This piece bolts a mower's wheel drive to the chassis and carries its output shaft. All stations run rearward from the chassis face.

- Chassis: pilot 25 mm in diameter, 2 mm high, ahead of the face; four M4 threads, 8 mm deep, on a 35 mm circle at 45, 135, 225 and 315 degrees.
- Two ball bearings, 10 x 22 x 6, at -1 to 5 and 18 to 24. The front one is pushed rearward by the shaft, the rear one forward.
- A steel gear tube, 35 mm outside, butts at 18; its 31 mm bore reaches forward to that station. Four 2.5 x 5 pins hold it at station 21, at the same four angles, and reach 2.9 mm inside the bore. No chips may get through to the gears.

Rare peaks put 1.76 kN on the front bearing and 0.76 kN on the rear. Torque peaks at 4.5 N m. The surroundings are dry with some dew, up to 80 °C. We need 30,000 a year.

Two bearing seats, a pilot and a spigot must share one axis, which makes this a turned piece. Aluminium 6061-T6 is light, cuts fast and holds M4 threads.

The bearings push toward each other, so one shoulder between them, bored to 18.5 mm, stops both. Their seats are 21.982 mm, slightly tight at 20 °C, so that the outer rings don't creep. At 80 °C the aluminium outgrows the steel rings by 22 x 60 x 0.0000116 = 0.015 mm: only 0.003 mm of the 0.018 mm is left, and a seat at the top of N7 is 0.008 mm loose. That is acceptable, since the wheel's load stands still on the outer rings and hardly drives them round. The pilot leaves 1.5 mm of wall round the front seat.

A diameter of 42.5 mm leaves 1.75 mm outside the M4 threads. The tap drill goes 11 mm deep, to give the tap room below 8 mm of thread.

The spigot is 30.97 mm in diameter and 6 mm long, a close sliding fit in the tube, with a 0.4 mm lead-in. Its pin holes are 3 mm deep and blind: 0.75 mm of metal remains between the drill's point and the bearing seat, so the reamer's chips stay outside. At peak torque each pin carries only 4.5 / (4 x 0.0155) = 73 N.

CAD program (CadQuery, mm):

```python
"""Collar."""

import math
import cadquery as cq

PRESS = 0.02
LEAD_IN = 0.4
COLLAR_D, COLLAR_L = 42.5, 18
PILOT_D, PILOT_L = 25, 2
MOUNT_CIRCLE, MOUNT_THREAD, MOUNT_DEPTH, MOUNT_DRILL_DEPTH = 35, 4, 8, 11
M4_TAP_DRILL = 3.3
WHEEL_BEARING = (10, 22, 6, 13.8, 3.2, 14)  # bore, outside, width, inner ring, ball, balls
WHEEL_BEARING_AT = -1
WHEEL_SEAT_PRESS, COLLAR_BORE = 0.018, 18.5  # the seats are N7
SPIGOT_D = 30.97
SPIGOT_L = 6
PIN_D = 2.5
PIN_INSET = 3
PIN_HOLE_D, BLIND_PIN_DEPTH = PIN_D - PRESS, 3  # from the spigot's skin; blind, so that the reamer's chips stay out of the gearbox
PIN_ANGLES = (45, 135, 225, 315)  # also those of the mounting holes
COLLAR_END = COLLAR_L + SPIGOT_L
REAR_WHEEL_BEARING_AT = COLLAR_END - WHEEL_BEARING[2]


def slope(angle):
    return math.tan(math.radians(angle))


def chamfered(profile):
    """The profile's corner points, with each chamfer worked out."""
    points = []
    for k, (r, z, *size) in enumerate(profile):
        if not size:
            points.append((r, z))
            continue
        for other in (profile[k - 1], profile[(k + 1) % len(profile)]):
            share = size[0] / math.dist((r, z), other[:2])
            points.append((r + (other[0] - r) * share, z + (other[1] - z) * share))
    return points


def turned(profile):
    """A profile in the XZ plane, revolved about Z."""
    return cq.Workplane("XZ").polyline(chamfered(profile)).close().revolve(360, (0, 0, 0), (0, 1, 0))


def drilled(d, depth, mouth=0):
    """The profile of a blind hole down from z = 0, with the drill's point and a countersunk mouth."""
    countersink = [(d / 2 + mouth, 0), (d / 2, -mouth)] if mouth else []
    return [(0, 1), (d / 2 + mouth, 1), *countersink, (d / 2, -depth), (0, -depth - d / 2 / slope(59))]


WHEEL_SEAT_END = WHEEL_BEARING_AT + WHEEL_BEARING[2]
WHEEL_SEAT_R = (WHEEL_BEARING[1] - WHEEL_SEAT_PRESS) / 2
COLLAR_OUTSIDE = [
    (PILOT_D / 2, -PILOT_L, 0.3), (PILOT_D / 2, 0), (COLLAR_D / 2, 0, 0.5), (COLLAR_D / 2, COLLAR_L, 0.5),
    (SPIGOT_D / 2, COLLAR_L), (SPIGOT_D / 2, COLLAR_END, LEAD_IN)]
COLLAR_INSIDE = [
    (WHEEL_SEAT_R, COLLAR_END, 0.3), (WHEEL_SEAT_R, REAR_WHEEL_BEARING_AT), (COLLAR_BORE / 2, REAR_WHEEL_BEARING_AT),
    (COLLAR_BORE / 2, WHEEL_SEAT_END), (WHEEL_SEAT_R, WHEEL_SEAT_END), (WHEEL_SEAT_R, -PILOT_L, 0.3)]

mount_hole = (
    turned(drilled(MOUNT_THREAD, MOUNT_DEPTH, 0.3)[:-1] + [(0, -MOUNT_DEPTH)])
    .union(turned(drilled(M4_TAP_DRILL, MOUNT_DRILL_DEPTH)))
    .rotate((0, 0, 0), (1, 0, 0), 180)
    .translate((MOUNT_CIRCLE / 2, 0, 0))
)
pin_hole = (
    turned(drilled(PIN_HOLE_D, BLIND_PIN_DEPTH))
    .rotate((0, 0, 0), (0, 1, 0), 90)
    .translate((SPIGOT_D / 2, 0, COLLAR_L + PIN_INSET))
)

collar = turned(COLLAR_OUTSIDE + COLLAR_INSIDE)
for a in PIN_ANGLES:
    collar = collar.cut(mount_hole.rotate((0, 0, 0), (0, 0, 1), a))
    collar = collar.cut(pin_hole.rotate((0, 0, 0), (0, 0, 1), a))

result = collar
```
